At the top of an electric leg, a 20 mm rod slides out of a tube of 52 mm outside and 37 mm inside diameter, and this part closes the tube round it. Taking the tube's end face as datum, it must hold a bush of 20 × 23 × 10 mm that guides the rod, a snap-in wiper of 20 × 26 × 3 mm against workshop dust, and on the inside a buffer ring of 30 mm diameter and 4 mm length, against which the rod's foot can push outward with 1,800 N. The tube's end has six M3 threads on a 43 mm circle, and the yearly need is 180.

The rod runs true only if the bush is centred on the tube, so the spigot for the 37 mm bore and the bush's 23 mm seat are turned in one chucking. The wiper's groove follows in a second. The material is aluminium 6061.

The spigot reaches 2 mm into the tube, and its 30 mm bore holds the buffer by half its length. The buffer leans on the cap's solid face.

Bush, a 1 mm land and wiper follow one another, and with a lip to snap behind they need 15 mm. Only a boss of 32 mm diameter goes that high. The rest is a 12 mm flange, which leaves the screw heads free to be reached.

Six M3 screws share the push: 300 N each, 60 MPa. Their heads lie 2.5 mm deep in counterbores. The wiper's groove opens through a 24 mm mouth, so it can be changed from outside.

The part in CadQuery (millimetres):

```python
"""Tube cap. The tube's end face lies on z = 291, and z points out of the tube."""

import math
import cadquery as cq

SLIP = 0.06  # play of a spigot, off the shaft
LEAD_IN = 0.5
EDGE = 0.3
CLEAR = {3: 3.4, 4: 4.5, 5: 5.5, 6: 6.6, 8: 9}
SINK_D = 6  # counterbore for M3
TUBE_D, TUBE_TOP_Z = 52, 291
TUBE_BORE = 37
TUBE_PCD, TUBE_SCREWS, TUBE_SCREW_TURN = 43, 6, 30
CAP_TOP_Z, BOSS_D, BOSS_TOP_Z, CAP_SINK = 303, 32, 306, 2.5
CAP_SPIGOT, CAP_LAND_D = 2, 21
BUSH = (20, 23, 10)
WIPER, WIPER_LIP, WIPER_MOUTH = (20, 26, 3), 1, 24
UPPER_BUFFER = (22, 30, 4)


def contour(section):
    """The corners (r, z) of a half section that is given as (diameter, z) or (diameter, z, chamfer)."""
    points = [(c[0] / 2, c[1]) for c in section]
    result = []
    for k, corner in enumerate(section):
        here = points[k]
        if len(corner) == 2:
            result.append(here)
            continue
        for other in (points[k - 1], points[(k + 1) % len(points)]):
            share = corner[2] / math.dist(here, other)
            result.append(tuple(a + (b - a) * share for a, b in zip(here, other)))
    return result


CAP_FOOT_Z, WIPER_Z = TUBE_TOP_Z - CAP_SPIGOT, BOSS_TOP_Z - WIPER_LIP - WIPER[2]
TUBE_CAP = [(UPPER_BUFFER[1], CAP_FOOT_Z, EDGE), (TUBE_BORE - SLIP, CAP_FOOT_Z, LEAD_IN), (TUBE_BORE - SLIP, TUBE_TOP_Z), (TUBE_D, TUBE_TOP_Z, EDGE), (TUBE_D, CAP_TOP_Z, LEAD_IN), (BOSS_D, CAP_TOP_Z), (BOSS_D, BOSS_TOP_Z, LEAD_IN),
            (WIPER_MOUTH, BOSS_TOP_Z, LEAD_IN), (WIPER_MOUTH, WIPER_Z + WIPER[2]), (WIPER[1], WIPER_Z + WIPER[2]), (WIPER[1], WIPER_Z),
            (CAP_LAND_D, WIPER_Z), (CAP_LAND_D, TUBE_TOP_Z + BUSH[2]), (BUSH[1], TUBE_TOP_Z + BUSH[2]), (BUSH[1], TUBE_TOP_Z, LEAD_IN), (UPPER_BUFFER[1], TUBE_TOP_Z)]

cap = (
    cq.Workplane("XZ")
    .polyline(contour(TUBE_CAP))
    .close()
    .revolve(360, (0, 0), (0, 1))
    .copyWorkplane(cq.Workplane("XY", origin=(0, 0, CAP_TOP_Z)))
    .polarArray(TUBE_PCD / 2, TUBE_SCREW_TURN, 360, TUBE_SCREWS)
    .cboreHole(CLEAR[3], SINK_D, CAP_SINK)
)

result = cap
```
